A 40 kg parcel hangs in an aircraft's cargo bay from a bought release unit, and this part carries that unit across the bay between two 6 mm plywood walls whose inner faces are 674 mm apart. The unit's flat top is 110 × 40 mm, with two M6 threads 80 mm apart across the bay, centred, and about 60 mm is free between that top and the hatch above the walls. Flight loads raise the pull to 1,270 N straight down, and three are needed a year.

The pull of 1,270 N bends a beam held at its ends, so a closed box section suits it: light, stiff, and sold by the length. It is 6061-T6 tube, 40 mm wide, 30 mm high and 3 mm thick, sawn to 686 mm so that it passes right through both walls and can be bonded into them.

Each screw takes 635 N, 300 mm from the middle of its wall, which gives 190 N m. The weakest section is at the screws, where the holes leave a modulus of about 2,270 mm³. That makes 84 MPa, against a yield of at least 240.

A 1.5 mm wall would do for that, at 134 MPa, but it would be too thin under the screw heads. Each head pulls 635 N on the middle of the lower wall, which at 1.5 mm would span 37 mm between the tube's sides. Even with its edges held rigidly, that would bend it to about F/t² = 635/1.5² = 280 MPa, some 40 over the yield, so it would stay dented after the full load. The 3 mm wall brings this down to 635/3², about 70 MPa, and adds 0.3 kg.

The upper wall has 12 mm holes and the lower one 6.6 mm. The screw heads drop through and clamp only the lower wall, so tightening can't crush the tube.

CAD program (CadQuery, mm):

```python
"""Release beam."""

import cadquery as cq

PLY = 6
WALL_X = 340
BEAM = (40, 30, 3)  # a wall of 1.5 would be dented by the screw heads
BEAM_BORES = (6.6, 12)  # for a screw's shank, and for its head to pass
RELEASE_PITCH = 80
WALL_OUT = WALL_X + PLY / 2


def box_tube(wide, high, wall, long, holes=(), bores=(0, 0)):
    """Along x. bores: through both walls, and through the upper one for a screw's head, so that the tube is not crushed."""
    outer = cq.Workplane("YZ").box(wide, high, long).edges("|X").fillet(2 * wall)
    inner = cq.Workplane("YZ").box(wide - 2 * wall, high - 2 * wall, long).edges("|X").fillet(wall)
    tube = outer.cut(inner)
    if holes:
        points = [(x, 0) for x in holes]
        shanks = cq.Workplane("XY").pushPoints(points).circle(bores[0] / 2).extrude(high / 2, both=True)
        heads = cq.Workplane("XY").pushPoints(points).circle(bores[1] / 2).extrude(high)
        tube = tube.cut(shanks).cut(heads)
    return tube


result = box_tube(*BEAM, 2 * WALL_OUT, (-RELEASE_PITCH / 2, RELEASE_PITCH / 2), BEAM_BORES)
```
